- This is the sliding half of a cone clutch between a belt pulley and the worm shaft of a tablet press.
- Datum: x = 0 at the small end of the friction lining.
- Lining: a 3 mm thick ring carried by this part. Its outer radius is 62.0 mm at x = 0 and 65.8 mm at x = 18.
- Shaft: 24.94 mm, with a feather key 8 mm wide from x = 4 to 36. The key's top is 15.5 mm from the axis.
- Spring: 38 mm outside, 29 mm inside. It pushes with 500 N toward -x on a face at x = 40.
- Fork: two 8 mm pins at x = 28, on opposite sides, their tips 20 mm from the axis. They pull the part toward +x to open the clutch. When it is engaged they must not touch until wear has moved the part by 3 mm.
- Up to 46 N m at 994 rpm, dry.
- 60 a year.

The part must slide on its key, carry 46 N m and give the fork something to pull. C45 bar is turned, the bore is ground because it slides, and the cone is turned last from the finished hub, so that the lining runs true.

The key sees 46 N m / 12.5 mm = 3,700 N. On 24 mm of straight key, 3 mm high in the hub, that is 51 MPa.

Behind the cone, the hub drops to 38 mm diameter, which clears the pin tips by 1 mm. A 52 mm flange from x = 35 to 40 overlaps each pin by 6 mm. It stands 3 mm from the pins while the clutch is engaged. Using up that gap wears 3 x tan 12° = 0.64 mm off the lining's radius.

The flange's outer face is also the spring's seat. The keyway is 0.3 mm higher than the key, so the hub slides without riding on it.

The part in OpenSCAD (millimetres):

```openscad
// Clutch cone.

$fn = 180;
eps = 0.01;

QUENCH_R = 0.5;  // the least inside corner of a piece that is hardened

CONE_KEYWAY = [8.1, 15.8];  // width, roof
CONE_X = [158, 176];
CONE_R = 62;
CONE_ANGLE = 12;
FORK_X = 186;
CONE_FLANGE_X = FORK_X + 7;  // 3 clear of the fork's pins, for the lining's wear
CONE_END_X = 198;

HUB_R = 19;
HUB_FILLET = 0.8;
FLANGE_R = 26;
BORE_D = 25;
BORE_LEAD = 0.5;

function cone_r(x) = CONE_R + (x - CONE_X[0]) * tan(CONE_ANGLE);

x0 = CONE_X[0];
x1 = CONE_X[1];

// The outside, with its inner corners at the hub rounded
module body_profile() {
    offset(r = -HUB_FILLET, $fn = 32)
        offset(delta = HUB_FILLET)
            polygon([
                [0, x0],
                [cone_r(x0) - 3, x0],
                [cone_r(x1) - 3, x1],
                [HUB_R, x1],
                [HUB_R, CONE_FLANGE_X],
                [FLANGE_R, CONE_FLANGE_X],
                [FLANGE_R, CONE_END_X],
                [0, CONE_END_X]
            ]);
}

// A bore from z0 to z1; lead chamfers its two mouths
module bore_profile(d, z0, z1, lead) {
    r = d / 2;
    polygon([
        [-1, z0 - eps],
        [r + lead + eps, z0 - eps],
        [r, z0 + lead],
        [r, z1 - lead],
        [r + lead + eps, z1 + eps],
        [-1, z1 + eps]
    ]);
}

module hub_keyway(width, roof, z0, z1, corner) {
    translate([0, 0, z0 - eps])
        linear_extrude(z1 - z0 + 2 * eps)
            offset(r = corner, $fn = 32)
                offset(delta = -corner)
                    translate([0, -width / 2])
                        square([roof, width]);
}

// Drawn at its distances along the worm shaft, then moved so that the cone's small end lies at z = 0; the brief's x is z here
translate([0, 0, -x0])
    difference() {
        rotate_extrude()
            difference() {
                body_profile();
                bore_profile(BORE_D, x0, CONE_END_X, BORE_LEAD);
            }
        hub_keyway(CONE_KEYWAY[0], CONE_KEYWAY[1], x0, CONE_END_X, QUENCH_R);
    }
```
